- A centrifuge's deck and sides.
- Datum (mm): spin axis at bench level; x left, y front, z up.
- Feet: M6 studs at (±147.5, −157), (±147.5, 182); pads end at z 32.
- Welded ring lugs: M6 threads at radius 176, 62, 118, 235 and 305°, z 256.5.
- Through the deck: gasket edge, radius 155; striker 3 × 24 at (0, 184); strut within x 149–166, y −154 to −106.
- Lock: M5 at (±40, 184), lifted by 120 × 414 / 365 = 136 N.
- Back, y −180: knuckles 38 wide at x ±120.5, above z 245; adjustable M5 hinge screws at x ±111.25, ±129.75, z 234.5; M4 panel screws at (0, 230), (±150.5, 230), (±168.5, 211), (±168.5, 52); pressed-in M4 earth stud at (−169.5, 110), masked from the paint.
- Front, y 205: fascia studs, 8 mm heads, x ±168.5, z 55 and 245; its open back leans 12° forward.
- Left: air at y 47–180, z 221–256; 10 mm release-cord plug at (184, 212).
- 3,000 yearly.

Deck and both sides are one piece of 1.5 mm DC01, laser-cut, bent and powder-coated, so no joint runs along the top edges.

- The bottom hem is 13 mm wide. At the corners it widens to 42 mm ears, which reach the foot studs and take pressed-in nuts.
- The front upstand leans 12° and closes the fascia's back. Its bend lies 20 mm from the lock screws and stiffens the deck there against the 136 N.
- Holes of 7.5 mm let the M6 screws find the welded lugs with 0.75 mm to spare all round. The hinge holes are 6.6 mm for M5, so the lid can be set by 0.8 mm.
- Two windows, 45 mm wide, pass the hinge knuckles.
- Keyholes open at 8.8 mm for the stud heads and narrow to 5.5 mm above. The fascia is pushed on and lifted 9 mm; it doesn't hang there, and must be held up until it is screwed from below.
- Eight slots of 60 × 4 mm in the left wall let the air out.

CAD program (build123d, mm):

```python
"""Shell."""

from math import cos, radians, sin, tan
from build123d import *

SIDES = (-1, 1)
CLEAR = {3: 3.4, 4: 4.5, 5: 5.5, 6: 6.6}
CLINCH = {4: (5.4, 7.9, 2), 5: (6.4, 8.7, 2), 6: (8.7, 11, 4)}  # shank, body, height


def slope(angle):
    return tan(radians(angle))


def polar(r, angle):
    return r * cos(radians(angle)), r * sin(radians(angle))


def mirrored(points):
    return [(s * x, y) for x, y in points for s in SIDES]


FOOT_H = 17
BASE_T = 5
FLOOR = FOOT_H + BASE_T
PAD_H = 10
FEET = mirrored([(147.5, -157), (147.5, 182)])
SHEET, BEND_R = 1.5, 1.5
BEND = SHEET + BEND_R
HALF_W, REAR, FRONT, DECK = 180, -180, 205, 258
HEM = FLOOR + PAD_H
HEM_W, EAR_W, EAR_L = 13, 42, 31
SEAM_X, SEAM_Z, SEAM_GAP, APRON_Z = 161.5, 244, 1.5, 222
RAKE = 12  # of the joint between lid and fascia
DECK_HOLE_R = 155
SIDE_VENT_L, SIDE_VENT_W, SIDE_VENT_PITCH, SIDE_VENTS = 60, 4, 7, [(82, 237), (146, 237)]
PLUG_D = 10
PLUG_Y = 184
PLUG_Z = 212
FASCIA_STUDS = mirrored([(168.5, 55), (168.5, 245)])
KEYHOLE_DROP = 9
SHELL_STUD = (-169.5, 110)  # for its earth wire
PANEL_SCREWS = [(0, 230), *mirrored([(150.5, 230), (168.5, 211), (168.5, 52)])]
HINGE_X = 120.5
WINDOW_W = 45
LEAF_PITCH = 18.5
LEAF_SCREW_Z = 234.5
STRUT_X = 157
STRUT_TOP_Y = -121
LOCK_Y = 184
LOCK_SCREWS = mirrored([(40, 0)])
STRIKER_W = 24
CHEEK_TOP = 304
BROW = 288
RECESS_W = 300
TOP_ANGLES = (62, 118, 235, 305)
LUG_SCREW_R = 176
DECK_SCREW_HOLE = 7.5


def outline(points):
    """A face through corners (u, v) or (u, v, radius)."""
    with BuildSketch() as s:
        with BuildLine():
            Polyline(*[p[:2] for p in points], close=True)
        make_face()
        for u, v, r in (p for p in points if len(p) == 3):
            fillet(s.vertices().sort_by_distance((u, v, 0))[0], r)
    return s.sketch


def both_sides(points):
    return outline([*points, *[(-p[0], *p[1:]) for p in reversed(points)]])


def strip(points, t=SHEET, r=BEND_R):
    """The section of bent sheet along its middle line."""
    with BuildSketch() as s:
        with BuildLine():
            FilletPolyline(*points, radius=r + t / 2)
        trace(line_width=t)
    return s.sketch


def prism(face, plane, start, end):
    with BuildPart() as p:
        with BuildSketch(plane.offset(start)):
            add(face)
        extrude(amount=end - start, dir=plane.z_dir)
    return p.part


def block(x, y, z):
    return Solid.make_box(x[1] - x[0], y[1] - y[0], z[1] - z[0], Plane((x[0], y[0], z[0])))


BACK = Plane.XZ  # seen from behind; its offsets run toward -y
LEAF_SCREW_XS = [s * HINGE_X + k * LEAF_PITCH / 2 for s in SIDES for k in SIDES]

mid, top, low = HALF_W - SHEET / 2, DECK - SHEET / 2, HEM + SHEET / 2
y0, y1, flat = REAR + BEND, FRONT - BEND, HALF_W - BEND
rake = polar(60, 90 - RAKE)
knee = y1 + (BEND_R + SHEET / 2) * slope((90 - RAKE) / 2)
with BuildPart() as p:
    add(prism(strip([(EAR_W - HALF_W, low), (-mid, low), (-mid, top), (mid, top), (mid, low), (HALF_W - EAR_W, low)]), BACK, -y1, -y0))
    add(block((HEM_W - HALF_W, HALF_W - HEM_W), (y0 + EAR_L, y1 - EAR_L), (HEM - 1, HEM + BEND)), mode=Mode.SUBTRACT)
    # the deck's apron at the back and its upstand at the front
    apron = both_sides([(flat - 2.5, DECK), (flat - 2.5, DECK - BEND - 0.5), (SEAM_X - SEAM_GAP / 2, SEAM_Z + 0.5), (SEAM_X - SEAM_GAP / 2, APRON_Z, 2)])
    add(prism(strip([(y0 + 1, top), (REAR + SHEET / 2, top), (REAR + SHEET / 2, APRON_Z)]), Plane.YZ, -flat, flat) & prism(apron, BACK, -y0 - 1, -REAR))
    upstand = prism(strip([(y1 - 1, top), (knee, top), (knee + rake[0], top + rake[1])]), Plane.YZ, 1.5 - flat, flat - 1.5)
    crest = both_sides([(flat - 1.5, -10), (flat - 1.5, CHEEK_TOP - DECK - 1, 3), (RECESS_W / 2 + 1, CHEEK_TOP - DECK - 1, 3), (RECESS_W / 2 + 1, BROW - DECK, 2)])
    add(upstand & prism(crest, Plane((0, knee, top), x_dir=(1, 0, 0), z_dir=(0, -rake[1], rake[0])), -10, 10))
    # the flanges of the sides
    for s in SIDES:
        rear = outline([(s * x, z) for x, z in ((HALF_W, HEM + BEND + 1), (HALF_W, DECK - BEND - 1.5), (flat - 1, DECK - BEND - 1.5),
                                                (SEAM_X + SEAM_GAP / 2, SEAM_Z - 0.5), (SEAM_X + SEAM_GAP / 2, HEM + BEND + 1))])
        add(prism(strip([(s * mid, y0 + 1), (s * mid, REAR + SHEET / 2), (s * SEAM_X, REAR + SHEET / 2)]), Plane.XY, HEM, DECK) & prism(rear, BACK, -y0 - 1, -REAR))
        add(prism(strip([(s * mid, y1 - 1), (s * mid, FRONT - SHEET / 2), (s * SEAM_X, FRONT - SHEET / 2)]), Plane.XY, HEM + BEND + 1, DECK - BEND - 1.5))
        add(block((s * HINGE_X - WINDOW_W / 2, s * HINGE_X + WINDOW_W / 2), (REAR, REAR + 7), (SEAM_Z, DECK)), mode=Mode.SUBTRACT)
    with BuildSketch(Plane.XY.offset(DECK)):
        Circle(DECK_HOLE_R)
        with Locations((0, LOCK_Y - 0.5)):
            RectangleRounded(8, STRIKER_W + 5, 2)
        with Locations((STRUT_X + 1, STRUT_TOP_Y - 13)):
            RectangleRounded(20, 64, 6)
        with Locations(*[polar(LUG_SCREW_R, a) for a in TOP_ANGLES]):
            Circle(DECK_SCREW_HOLE / 2)
        with Locations(*[(x, LOCK_Y + y) for x, y in LOCK_SCREWS]):
            Circle(CLEAR[5] / 2)
    extrude(amount=-SHEET, mode=Mode.SUBTRACT)
    with BuildSketch(BACK.offset(-REAR)):
        with Locations(*PANEL_SCREWS):
            Circle(CLINCH[4][0] / 2)
        with Locations(*[(x, LEAF_SCREW_Z) for x in LEAF_SCREW_XS]):  # wide, for setting the lid
            Circle(CLEAR[6] / 2)
        with Locations(SHELL_STUD):
            Circle(2)
    extrude(amount=-SHEET, mode=Mode.SUBTRACT)
    with BuildSketch(BACK.offset(-FRONT)):  # keyholes for the fascia's studs
        with Locations(*[(x, z - KEYHOLE_DROP / 2 + 0.5) for x, z in FASCIA_STUDS]):
            SlotCenterToCenter(KEYHOLE_DROP + 1, 5.5, rotation=90)
        with Locations(*[(x, z - KEYHOLE_DROP) for x, z in FASCIA_STUDS]):
            Circle(4.4)
    extrude(amount=SHEET, mode=Mode.SUBTRACT)
    with BuildSketch(Plane.YZ.offset(HALF_W)):
        with Locations(*SIDE_VENTS), GridLocations(0, SIDE_VENT_PITCH, 1, 4):
            SlotOverall(SIDE_VENT_L, SIDE_VENT_W)
        with Locations((PLUG_Y, PLUG_Z)):
            Circle(PLUG_D / 2)
    extrude(amount=-SHEET, mode=Mode.SUBTRACT)
    with BuildSketch(Plane.XY.offset(HEM)):
        with Locations(*FEET):
            Circle(CLINCH[6][0] / 2)
    extrude(amount=SHEET, mode=Mode.SUBTRACT)

result = p.part
```
